Please design the piece that closes the back of a dashboard control panel and clamps its circuit board. Measure from the housing's flange face, at mid-width and level with the knobs' centres, z positive to the front.

- The housing's skirt ends at z -22. At z -19 its inside reaches x ±123.5 and y -35.8 to 51.3, stepped round four mounting ears as on the outline drawing.
- Windows 8.8 mm wide pierce the skirt from z -19.3 to -17.0, at x 0 and ±89 above and ±70 below.
- The board's back is at z -27.6. Housing bosses for 2.9 × 13 screws stand in front of it at (±96, 39), (±56, 0), (±23, -19.5) and (-7.5, 32.5).
- Switches press the board back with about 21 N in all, mostly along y 42, round the middle and at (±89, 0).
- Plugs with latches, 17, 23 and 26 mm wide and 13.5 high, enter at x -22, 20 and 50, y 25.7.

The board gives off up to 10 W. Nothing may pass z -46. We need 300,000 a year.

The cover has to hold the board flat against the switches, so most of its shape stands on the floor inside. I mould it in PC-ABS, with a 2 mm floor and walls of 1.6 to 1.7 mm.

Seven towers meet the board's back at the screws. Each is cored from behind to 7.2 mm, which keeps its wall thin and sinks the screw head. The head clamps a 2 mm seat. Seven slim posts back the board between the screws, where the keys press. Crossed ribs, 6 mm high, stiffen the floor behind (±89, 0).

Five barbs snap into the skirt's windows and hold the cover while the screws are driven. They have 0.3 mm free behind them, so the screws alone set the clamping. Their ramps centre the cover.

The mould parts just under the barbs, so they need no side cores. Three openings pass the plugs, and twelve slots of 9 × 2 mm let heat out.

The model, in CadQuery:

```python
"""Rear cover."""

import math
import cadquery as cq

DRAFT, FINE = 1, 0.5  # degrees: on the outside, towers and posts, and on the inside and ribs
HALF_WIDTH, TOP_EDGE, LOW_EDGE, WAIST_EDGE, LOBE_R = 125, 52.8, -37.3, -31, 36
WALL = 1.8
FLOOR = 2
BACK = -38.5
SIDE_NOTCH = [(HALF_WIDTH, 28.2), (117.8, 21), (117.8, 10.8), (HALF_WIDTH, 7.4)]
SIDE_SLOT = (HALF_WIDTH, -4.8)
LOW_NOTCH_R = 12.2
LOW_EAR = (48.5, -40.5)
LATCHES = [(x, TOP_EDGE) for x in (-89, 0, 89)] + [(x, LOW_EDGE) for x in (-70, 70)]
LATCH_W = 8
LATCH_H = 3
LATCH_Z = -19
TOP_PITCH = 26.8
TOP_Y = 42.4
KNOB_X = 89
BOARD_Z = -26
BOARD_T = 1.6
COVER_INSET = 3.5
HEADERS, HEADER_Y, HEADER_PITCH = [(-22, 4), (20, 6), (50, 7)], 27.5, 3  # x and pin pairs; latching Micro-Fit 3.0 headers, no two alike
VENTS = (72, 41)


def both_sides(*points):
    return [(side * x, y) for x, y in points for side in (-1, 1)]


KNOBS = both_sides((KNOB_X, 0))
MIDDLE_SCREW = (-7.5, 32.5)  # holds the board up to the top keys against their domes
SCREWS = [*both_sides((96, 39), (56, 0), (23, -19.5)), MIDDLE_SCREW]
COVER_POSTS = [(0, TOP_Y), (0, 19.5), (0, -19.5), (-2 * TOP_PITCH, TOP_Y), (2 * TOP_PITCH, TOP_Y + 1), *KNOBS]


def level(z):
    return cq.Workplane("XY", origin=(0, 0, z))


def outline(inset):
    """The right half of a line that follows the flange's outline further in, without the side slot."""
    side, low, waist = HALF_WIDTH - inset, LOW_EDGE + inset, WAIST_EDGE + inset
    points = [(-20, WAIST_EDGE), (LOW_EAR[0], WAIST_EDGE), (LOW_EAR[0], LOW_EDGE), (HALF_WIDTH, LOW_EDGE), *SIDE_NOTCH[::-1],
              (HALF_WIDTH, TOP_EDGE), (-20, TOP_EDGE)]
    edge = cq.Wire.makePolygon([cq.Vector(x, y, 0) for x, y in points], close=True)
    sketch = (
        cq.Sketch()
        .face(edge.offset2D(-inset, "intersection")[0])
        .push([LOW_EAR])
        .circle(LOW_NOTCH_R + inset, mode="s")
        .reset()
    )
    rounds = [((side, low), LOBE_R - inset)]
    rounds += [((x - inset, y), 4 + inset) for x, y in SIDE_NOTCH[1:3]]
    rounds += [(p, 2.5) for p in (*SIDE_NOTCH[::3], (side, TOP_EDGE), (LOW_EAR[0] + LOW_NOTCH_R + inset, low),
                                  (LOW_EAR[0] - LOW_NOTCH_R, waist))]
    for (x, y), radius in rounds:
        sketch = sketch.vertices(cq.selectors.NearestToPointSelector((x, y, 0))).fillet(radius).reset()
    return sketch


def pull(z, inset, depth, angle=0):
    """Extrudes the whole outline down from z with draft, so that it narrows on its way."""
    half = level(z).placeSketch(outline(inset)).extrude(-depth, taper=angle)
    deep = inset + depth * math.tan(math.radians(angle))
    slot = level(z - depth).center(*SIDE_SLOT).rect(4 + 2 * deep, 6 + 2 * deep).extrude(depth, taper=angle)
    half = half.cut(slot)
    return half.union(half.mirror("YZ"))


part = pull(LATCH_Z, WALL, LATCH_Z - BACK, DRAFT).faces("<Z").edges().fillet(1)
part = part.union(pull(LATCH_Z + LATCH_H, WALL, LATCH_H))
for x, y in LATCHES:
    out = 1 if y > 0 else -1
    latch = (
        cq.Workplane("YZ", origin=(x, 0, 0))
        .polyline([(y - out * d, LATCH_Z + z) for d, z in ((2.2, 0), (0.75, 0), (0.75, 0.6), (2.2, LATCH_H))])
        .close()
        .extrude(LATCH_W / 2, both=True)
    )
    part = part.union(latch)

part = part.cut(pull(LATCH_Z + LATCH_H, COVER_INSET, LATCH_Z + LATCH_H - BACK - FLOOR, FINE))
rim = part.faces(">Z").val().innerWires()[0]
part = part.newObject(rim.Edges()).chamfer(0.6)

seat = BOARD_Z - BOARD_T
floor = level(BACK + FLOOR)
part = part.union(floor.pushPoints(SCREWS).circle(5.3).extrude(seat - BACK - FLOOR, taper=DRAFT))
part = part.union(floor.pushPoints(COVER_POSTS).circle(1.6).extrude(seat - BACK - FLOOR, taper=DRAFT))

# crossed ribs stiffen the floor under the seat keys; their ends run into the walls and bosses
part = part.union(floor.pushPoints(KNOBS).rect(62, 1.3).extrude(6, taper=FINE))
part = part.union(
    floor.pushPoints(both_sides((KNOB_X, (TOP_EDGE + LOW_EDGE) / 2)))
    .rect(1.3, TOP_EDGE - LOW_EDGE - 2 * (WALL + 1))
    .extrude(6, taper=FINE)
)

part = part.cut(level(BACK).pushPoints(SCREWS).circle(3.6).extrude(seat - FLOOR - BACK, taper=DRAFT))
part = part.cut(level(seat - FLOOR).pushPoints(SCREWS).circle(3.3 / 2).extrude(FLOOR))

for x, pairs in HEADERS:
    # with room for the plug's latch, whose lever stands clear of the cover
    opening = (
        level(BACK)
        .center(x, HEADER_Y - 1.8)
        .rect(pairs * HEADER_PITCH + 5.5, 14)
        .extrude(FLOOR)
        .edges("|Z")
        .fillet(1)
    )
    part = part.cut(opening)
for x, y in both_sides(VENTS):
    part = part.cut(level(BACK).center(x, y).rarray(4.5, 1, 6, 1).slot2D(9, 2, 90).extrude(FLOOR))

result = part
```
